A toy's leg drive cannot be turned backwards, so a slipping clutch must protect it when a child forces the leg. This part is the sliding half.

Datum: the shaft axis, with z 0 on the face of the acetal gear that it engages. That face will be made to match.
- It slides on a sleeve 6.8 mm across with three keys, 1.8 mm wide, out to radius 4.2. These are the sizes at the sleeve's end, at z 0.6; from there all its sides lean out by 0.6° toward the spring.
- A spring 12 mm across, of 1.3 mm wire, presses on its back at z 6.1 with 56 N, rising by 12 N per mm.
- The gear's recess round it is 17.6 mm wide.
- It must hold 0.3 N m and let go by 0.4 N m, greased, in both directions, then engage again by itself.
- The motor stalls at 0.6 N m.
- Quantity: 400,000 a year, two per toy.

Slipping both ways and re-engaging calls for ramped teeth. Six dogs, 0.8 mm high, lie between radius 4.5 and 5.7. Their flanks are helical, with radial lines, and rise at 36° from the face at radius 5.1.

With the friction of the keys counted, and the flanks bearing over their whole width, torque = F / (1 / (5.1 tan(36° + φ)) - µ / 3.85), where φ is the friction angle. At µ 0.12 to 0.15, 56 N holds 0.31 to 0.35 N m, and about 64 N at the top of the ramps lets go at 0.36 to 0.40. If the grease is lost (µ 0.2), it slips only at about 0.5 N m, still under the motor's stall.

These sums are the ground for the helix. Flat flanks, parallel to each dog's middle line, bear only at their outer ends once the ring turns, and the lever at the top of the ramps is then 5.55 mm in place of 5.1. Such a ring lets go at 0.39 to 0.44 N m, up to 0.04 N m too late, and at 0.56 N m without grease. Helical flanks bear over their whole width all the way up, provided that the pockets match: the gear's designer is asked to give their flanks the same helices, one of each hand, with a lead of 23.3 mm.

The ring is moulded in PA6, since the gear is acetal. It is 12.2 mm across, to carry the spring, and 6 mm long, so that it slides without tilting. The bore clears the sleeve by 0.2 mm and the keyways clear the keys by 0.1 mm. A 45° lead-in helps it onto the sleeve.

The part in FreeCAD (millimetres):

```python
"""Clutch ring. The gear's face, the brief's z 0, lies at z = -6 here, 0.1 mm below the ring's own face."""

import math
import FreeCAD as App
import Part
from FreeCAD import Vector

DRAFT, HOLE_DRAFT = 1, 0.6
GAP = 0.1
HEX = 4
CLUTCH_D, CLUTCH_Z = 12.2, (-5.9, 0.1)
DOGS, DOG, DOG_R = 6, (0.8, 0.8, 36), (4.5, 5.7)                      # dog: height, tip, flank angle
SLEEVE_D = 6.8
KEYS, KEY_W, KEY_R, KEY_PLAY = 3, 1.8, 4.2, 0.05


def tan(degrees):
    return math.tan(math.radians(degrees))


def both(half, middle=0):
    return middle - half, middle + half


def turn(shape, angle):
    return shape.rotated(Vector(0, 0, 0), Vector(0, 0, 1), angle)


def drafted(x, y, z, draft=DRAFT):
    """A block that has its sizes at the first z, and grows by the draft toward the second."""
    ends = []
    for at, grow in zip(z, (0, abs(z[1] - z[0]) * tan(draft))):
        x0, x1 = x[0] - grow, x[1] + grow
        y0, y1 = y[0] - grow, y[1] + grow
        ends.append(Part.makePolygon([Vector(x0, y0, at), Vector(x1, y0, at), Vector(x1, y1, at),
                                      Vector(x0, y1, at), Vector(x0, y0, at)]))
    return Part.makeLoft(ends, True, True)


def pin(d, z0, z1, draft=DRAFT):
    """Round, d across at z0 and growing by the draft toward z1."""
    end = d / 2 + abs(z1 - z0) * tan(draft)
    cone = Part.makeCone(d / 2, end, abs(z1 - z0), Vector(0, 0, z0), Vector(0, 0, z1 - z0))
    return turn(cone, -100)


def dogs(room=0):
    """The clutch's ramped teeth, which point down from the ring's face. They sit on their flanks, without play; the pockets have room elsewhere.
    The flanks are helical, with radial lines; the tip's width and the flank angle hold at the middle radius."""
    high, tip, flank = DOG
    near, far, sections = DOG_R[0] - room, DOG_R[1] + room, []
    for level in (GAP, -high - room):
        half = (tip / 2 + (high + level) / tan(flank)) / (sum(DOG_R) / 2)    # half the dog's angle at this level, in radians
        corners = [Vector(r * math.cos(half), r * math.sin(half), CLUTCH_Z[0] + level) for r in (near - 1, far + 1)]
        corners += [Vector(p.x, -p.y, p.z) for p in corners[::-1]]
        sections.append(Part.makePolygon(corners + corners[:1]))
    base = Vector(0, 0, CLUTCH_Z[0] - 2)
    ends = turn(Part.makeCylinder(far, 3, base).cut(Part.makeCylinder(near, 3, base)), -100)    # round, so that the mould draws
    dog = Part.makeLoft(sections, True, True).common(ends).Solids[0]
    return [turn(dog, 360 * k / DOGS) for k in range(DOGS)]


def keyed_sleeve(z0, z1, grow=0, play=0):
    key = drafted((HEX / 2 + 0.5, KEY_R + grow), both(KEY_W / 2 + play), (z0, z1), HOLE_DRAFT)
    return [pin(SLEEVE_D + 2 * grow, z0, z1, HOLE_DRAFT), *(turn(key, 30 + 360 * k / KEYS) for k in range(KEYS))]


ring = pin(CLUTCH_D, CLUTCH_Z[1], CLUTCH_Z[0], -DRAFT).multiFuse(dogs())
for tool in keyed_sleeve(*CLUTCH_Z, GAP, KEY_PLAY):
    ring = ring.cut(tool)
ring = ring.cut(pin(SLEEVE_D, CLUTCH_Z[1] - 0.5, CLUTCH_Z[1], 45))

result = ring
Part.show(result)
```
